The last part of a robot arm, between the wrist's gearbox and any tool.

Datum: the gearbox's output face, z = 0, tool side positive.
- Output: 125 across, with eight M10 threads on a 74 circle and an 8 mm hole for a clocking pin at a radius of 37.
- The gearbox's fixed case, 146 across, ends at z = -8.
- Tool side: ISO 9409-1-160-6-M10, face at z = 25. That is a pilot of 100 H7, six M10 on a 160 circle, and a 10 mm pin hole on the same circle.
- A tool's centring ring fills the pilot outside a diameter of 91.
- Loads: 100 kg, 450 N m bending with starts and stops, 1900 N m about the axis at peak.
- Tools are changed often.
- 100 a year.

Both sides must run true to one axis, so this is a lathe part, in C45 that keeps its threads through many tool changes. It is 200 across.

A recess 125 across and 5 deep centres it on the output; the rim round it ends 3 short of the gearbox's case. On the tool side the pilot is 13 deep. The screws' heads sink in it, inside the centring ring, and 12 mm of floor is left under them.

Bending pulls the worst screw with 4 x 450/(8 x 0.074) = 3 kN, against a preload of about 50. Friction at 0.15 holds 8 x 50 x 0.037 x 0.15 = 2.2 kN m, over the 1.9 at peak. The clocking pin is pressed into this part. The six M10 threads run through the full 30 mm of the rim.

CAD program (build123d, mm):

```python
"""Tool flange. ISO 9409-1-160-6-M10."""

import math
from collections import namedtuple
from build123d import *

CLEAR = {3: 3.4, 4: 4.5, 5: 5.5, 6: 6.6, 8: 9, 10: 11, 12: 13.5, 14: 15.5, 16: 17.5, 20: 22, 24: 26}
LEAD_IN = 1
HAND = 230
Reducer = namedtuple("Reducer", "flange flange_h circle screw screws pilot pilot_h body height output out_circle out_screw out_screws input ratio seal cap", defaults=(0, 0))
J6 = Reducer(183, 18, 165, 8, 12, 140, 24, 146, 50, 125, 74, 10, 8, 34, 101, 52, 40)
RECESS = 5
CLOCK_D = 8
PIN_PRESS = -0.03  # on the diameter of a hole that a pin is pressed into
J6_FACE = HAND - 25 - J6.height
TOOL_D, TOOL_CIRCLE, TOOL_PILOT, TOOL_PIN, TOOL_PILOT_H = 200, 160, 100, 10, 13  # ISO 9409-1-160-6-M10
UPRIGHT = (Align.CENTER, Align.CENTER, Align.MIN)
CUT = Mode.SUBTRACT


def polar(r, degrees):
    return r * math.cos(math.radians(degrees)), r * math.sin(math.radians(degrees))


def circle_of(count, d, start=None):
    """Points on a bolt circle, half a step off the x axis unless told otherwise."""
    return [polar(d / 2, (180 / count if start is None else start) + 360 * k / count) for k in range(count)]


def boss(d, z0, z1, at=((0, 0),), plane=Plane.XY, mode=Mode.ADD):
    with Locations(*[plane.location * Pos(x, y, min(z0, z1)) for x, y in at]):
        Cylinder(d / 2, abs(z1 - z0), align=UPRIGHT, mode=mode)


def bore(d, z0, z1, at=((0, 0),), plane=Plane.XY):
    boss(d, z0, z1, at, plane, CUT)


def outline(points, plane=Plane.XY):
    """A closed sketch through (x, y) or (x, y, corner radius)."""
    edges, ends = [], []
    for before, here, after in zip(points[-1:] + points[:-1], points, points[1:] + points[:1]):
        p, r = Vector(*here[:2]), here[2] if len(here) > 2 else 0
        a, b = (Vector(*before[:2]) - p).normalized(), (Vector(*after[:2]) - p).normalized()
        half = math.radians(a.get_angle(b)) / 2
        back = r / math.tan(half) if r else 0
        ends.append((p + a * back, p + b * back))
        if r:
            edges.append(Edge.make_three_point_arc(ends[-1][0], p + (a + b).normalized() * (r / math.sin(half) - r), ends[-1][1]))
    edges += [Edge.make_line(p[1], q[0]) for p, q in zip(ends, ends[1:] + ends[:1]) if (p[1] - q[0]).length > 1e-6]
    face = Face(Wire.combine(edges)[0])
    return plane * (face if face.normal_at().Z > 0 else -face)


def lathe_section(points):
    """Half a section, (radius, z), to be revolved about z."""
    return outline(list(points), Plane.XZ)


def output_clock(size):
    """The radius of the pin on an output without dowels."""
    return size.out_circle / 2 if size == J6 else size.output / 2 - 10


TOOL_T = HAND - J6_FACE - J6.height
TOOL_SCREWS, TOOL_PIN_AT = circle_of(6, TOOL_CIRCLE), (TOOL_CIRCLE / 2, 0)

r, pilot, floor = TOOL_D / 2, TOOL_PILOT / 2, TOOL_T - TOOL_PILOT_H
with BuildPart() as flange:
    revolve(lathe_section([(20, 0), (J6.output / 2, 0), (J6.output / 2, LEAD_IN - RECESS), (J6.output / 2 + LEAD_IN, -RECESS), (r - LEAD_IN, -RECESS), (r, LEAD_IN - RECESS), (r, TOOL_T - LEAD_IN), (r - LEAD_IN, TOOL_T),
                           (pilot + LEAD_IN, TOOL_T), (pilot, TOOL_T - LEAD_IN), (pilot, floor), (20, floor)]), Axis.Z)
    bore(CLEAR[J6.out_screw], 0, floor, circle_of(J6.out_screws, J6.out_circle))
    bore(CLOCK_D + PIN_PRESS, 0, floor, [(output_clock(J6), 0)])
    bore(10, -RECESS, TOOL_T, TOOL_SCREWS)
    bore(TOOL_PIN + 0.02, -RECESS, TOOL_T, [TOOL_PIN_AT])

result = flange.part
```
